A general-purpose gear for a children's building system. In this car two of them serve as collars that keep the rear axle from sliding.
- The axle has a cross section, 7.8 mm over ribs 2 mm thick.
- In the car, each gear sits inside one of two ABS rods that stand 30 mm apart, and turns against the rod's face. The axle's hole there has a mouth of 8.5 mm. Side play should be about 0.2 mm.
- A child slides it along the axle with 15 to 40 N, and it then stays put.
- In other models, two of these must mesh on parallel axles 20 mm apart, at module 1, and also turn a corner at low speed.
- 100,000 a year.

Equal gears 20 mm apart at module 1 have 20 teeth each, so the tip circle is 22 mm. The teeth run straight for 3 mm and then taper for 3.5 mm for corner drives. Their tips taper at about 41°, not a true 45° mitre, so corner running is to be tested.

A 10 mm hub stands 1.5 mm proud, so only a narrow ring round the hole's mouth rubs on the rod and the teeth stay clear.

The bore grips the axle's rib tips by 0.02 mm, but over the first 2 mm only; beyond that it is 0.06 mm free. Gripping over the full 6.5 mm would about triple the push. My estimate is 28 N, to be tested.

Moulded acetal suits both the teeth and the rubbing hub. The back is cored out round the hub to keep the walls even.

The model, in CadQuery:

```python
"""Red gear. The system's small gear: spur teeth that run out as bevel teeth; z = 0 is the end of its hub."""

import cadquery as cq
from math import acos, cos, pi, radians, sin, tan

LEAD = 0.3  # the countersink of the bore is twice this deep
AXLE_D, AXLE_RIB, AXLE_BLEND = 7.8, 2, 0.8
AXLE_GRIP, RIB_PLAY = 0.02, 0.06  # the bore grips only the tips of the axle's ribs, over its first stretch; everywhere else it has this play
RED_MODULE, RED_TEETH = 1, 20
RED_HUB_D, RED_HUB_H, RED_SPUR_H, RED_BEVEL_H, RED_TIP_SCALE = 10, 1.5, 3, 3.5, 0.72
RED_DISH_D, RED_DISH_H, RED_CORE_D = 10.6, 1.5, 14.6
RED_LAND = 2  # its stiff hub grips over this length only, so that it slides along the axle by hand
BACKLASH = 0.1


def turned(*outline):
    """A body of revolution about z from (radius, z) corners."""
    return cq.Workplane("XZ").polyline(outline).close().revolve(360, (0, 0, 0), (0, 1, 0))


def cross_bore(start, end, across=AXLE_D - AXLE_GRIP, rib=AXLE_RIB + RIB_PLAY, blend=AXLE_BLEND + 0.1):
    """A bore for a cross axle, with a blend between its ribs."""
    plane = cq.Plane(origin=(0, 0, start))
    height = end - start
    return (
        cq.Workplane(plane)
        .rect(across, rib)
        .extrude(height)
        .union(cq.Workplane(plane).rect(rib, across).extrude(height))
        .intersect(cq.Workplane(plane).circle(across / 2).extrude(height))
        .edges("|Z")
        .edges(cq.selectors.BoxSelector((-rib, -rib, start - 1), (rib, rib, end + 1)))
        .fillet(blend)
    )


def cross_lead_in():
    """A shallow countersink at the mouth of a cross bore at z = 0; the bore runs along +z."""
    return turned((0, 0), (AXLE_D / 2 - 1, 0), (AXLE_RIB / 2, 2 * LEAD), (0, 2 * LEAD))


def teeth(module, count):
    """A 20 degree involute outline with a tooth on +x."""
    pressure, pitch_r = radians(20), module * count / 2
    base_r, root_r = pitch_r * cos(pressure), pitch_r - module * 1.25
    tip_r = pitch_r + module
    thickness = module * (pi / 2 - BACKLASH)
    start_r = max(base_r, root_r)
    middle_r = (start_r + tip_r) / 2

    def flank(r):
        """Half the angle that a tooth spans at radius r."""
        roll = acos(min(base_r / r, 1))
        return thickness / (2 * pitch_r) + tan(pressure) - pressure - tan(roll) + roll

    def polar(r, angle):
        return r * cos(angle), r * sin(angle)

    start, middle, tip = flank(start_r), flank(middle_r), flank(tip_r)
    outline = cq.Workplane("XY").moveTo(*polar(root_r, -start))
    for i in range(count):
        a = 2 * pi * i / count
        outline = (
            outline.lineTo(*polar(start_r, a - start))
            .threePointArc(polar(middle_r, a - middle), polar(tip_r, a - tip))
            .lineTo(*polar(tip_r, a + tip))
            .threePointArc(polar(middle_r, a + middle), polar(start_r, a + start))
            .lineTo(*polar(root_r, a + start))
            .threePointArc(polar(root_r, a + pi / count), polar(root_r, a + 2 * pi / count - start))
        )
    return outline.close().val()


outline = teeth(RED_MODULE, RED_TEETH)
spur_top = RED_HUB_H + RED_SPUR_H
top = spur_top + RED_BEVEL_H
dish_z = top - RED_DISH_H

spur = cq.Solid.extrudeLinear(outline.translate(cq.Vector(0, 0, RED_HUB_H)), [], cq.Vector(0, 0, RED_SPUR_H))
bevel = cq.Solid.makeLoft(
    [
        outline.translate(cq.Vector(0, 0, spur_top)),
        outline.scale(RED_TIP_SCALE).translate(cq.Vector(0, 0, top)),
    ],
    True,
)
core = turned(
    (0, RED_HUB_H), (RED_CORE_D / 2, RED_HUB_H), (RED_CORE_D / 2 - 0.6, spur_top), (0, spur_top)
)
hub = turned((0, 0), (RED_HUB_D / 2, 0), (RED_HUB_D / 2 + 0.1, spur_top), (0, spur_top))
dish = turned((0, dish_z), (RED_DISH_D / 2 - 0.3, dish_z), (RED_DISH_D / 2, top), (0, top))

gear = (
    cq.Workplane(obj=spur)
    .union(cq.Workplane(obj=bevel))
    .cut(core)  # cored from behind
    .union(hub)
    .cut(dish)
    .cut(cross_bore(0, RED_LAND))
    .cut(cross_bore(RED_LAND, top, AXLE_D + RIB_PLAY))
    .cut(cross_lead_in().rotate((0, 0, 0), (1, 0, 0), 180).translate((0, 0, dish_z)))
)

result = gear
```
